For a training cell we build a hollow block on which a robot sets down pallets to be looked at. Four upright sheet walls make a box of 1,000 x 1,500 mm in plan, and you design what closes it at the top. The finished surface must lie 1,000 mm above the floor; the walls will be cut to suit. Nothing may stand out beyond the outline.

A pallet measures 280 x 220 mm and weighs up to 25 kg loaded. It may be put down anywhere. No measuring is done here, so a little give does not matter. Trainees lean on the edge and run their hands along it.

200 a year, indoors.

A flat plate laid over the walls is enough. It covers their edges, so the plate's only seam runs round the rim, where it can be welded and ground. I cut it by laser from 3 mm S235 at the full 1,000 x 1,500 mm, with corners rounded to 2 mm. The edges are ground for the sake of hands, and the plate is powder coated with the box.

The worst place for a pallet is the middle. Taking its 245 N as a point load on a plate supported all round, the simple formula gives about 7 mm. The true figure will be lower, because the load is spread and the sheet starts to carry in tension once it sags by more than its thickness. For a pallet that is only looked at, I accept that and leave out ribs. If anyone wants to measure on this block, it will need them.

The model, in OpenSCAD:

```openscad
// Block top. z = 0 is the plate's underside, 997 mm above the floor.

$fn = 96;

BLOCK = [1000, 1500, 1000];
BLOCK_WALL = 3;

module oblong(width, length, r) {
    offset(r)
        square([width - 2 * r, length - 2 * r], center = true);
}

linear_extrude(BLOCK_WALL)
    oblong(BLOCK[0], BLOCK[1], 2);
```
